- Carries the teeth of a stump grinder's cutting wheel, 457 mm across the tips, at 2,033 rpm.
- Datum: the wheel's axis.
- Hub: 69.96 mm spigot, 150 mm flange, six M12 screws on a 114 mm circle.
- Tooth holders, 20 mm thick, clamp in pairs on both faces at four places 90 degrees apart. Each pair has two M16 screws, 21 mm either side of the radius line.
- Screw lines lie alternately 160 and 140 mm out. The inner pairs stand on 8 mm packings.
- Each tooth's head, 32 mm across, is centred in its holder's thickness, 50.5 mm beyond the screw line.
- Load: 3,400 N sideways on a tooth; blows from stones.
- Soil and grit scour it constantly.
- 300 a year.

Grit decides the material: 450 HB wear plate, which laser-cuts cleanly and needs no heat treatment afterwards.

The teeth decide the diameter. An outer tooth's head starts 160 + 50.5 - 16 = 194.5 mm from the axis and overhangs the disc's face, so the disc stops at 192 mm radius. The inner teeth stand beside the disc, 2 mm off its face thanks to their packings.

Thickness is 20 mm. A 3,400 N push at the tips acts 153.5 mm outside the hub's flange: 522 N m. Taken over only the flange's 150 mm width, that is 52 MPa.

The 70 mm bore is finished after cutting, so that the wheel runs true, and is chamfered by 1 mm on both faces. Screw holes are drilled in a jig, 13.5 mm for M12 and 17 mm for M16. Opposite holder places match, which keeps the wheel in balance.

The model, in build123d:

```python
"""Cutter disc."""

import math
from build123d import *

DISC_R = 192
DISC_T = 20
TOOTH_PAIRS = 4
WHEEL_BOLT_R = 57
HOLDER_BOLTS = [(160, -21), (160, 21)]
TOOTH_PHASE = 205
SIDE_TOOTH_DROP = 20


def polar(r, angle, centre=(0, 0)):
    return centre[0] + r * math.cos(math.radians(angle)), centre[1] + r * math.sin(math.radians(angle))


def ring_of(count, r, start=0, centre=(0, 0)):
    return [polar(r, start + 360 * k / count, centre) for k in range(count)]


def holes(points, d):
    with Locations(*points):
        Circle(d / 2, mode=Mode.SUBTRACT)


POCKET_PLACES = [Rot(0, 0, TOOTH_PHASE + 360 * k / TOOTH_PAIRS) * Pos(-SIDE_TOOTH_DROP * (k % 2), 0) for k in range(TOOTH_PAIRS)]  # opposite ones are alike, for balance

with BuildPart() as p:
    with BuildSketch():
        Circle(DISC_R)
        holes([(0, 0)], 70)
        holes(ring_of(6, WHEEL_BOLT_R), 13.5)
        holes([(pocket * Pos(*bolt)).position for pocket in POCKET_PLACES for bolt in HOLDER_BOLTS], 17)
    extrude(amount=DISC_T)
    chamfer([edge for edge in p.edges().filter_by(GeomType.CIRCLE) if edge.radius == 35], 1)

result = p.part
```
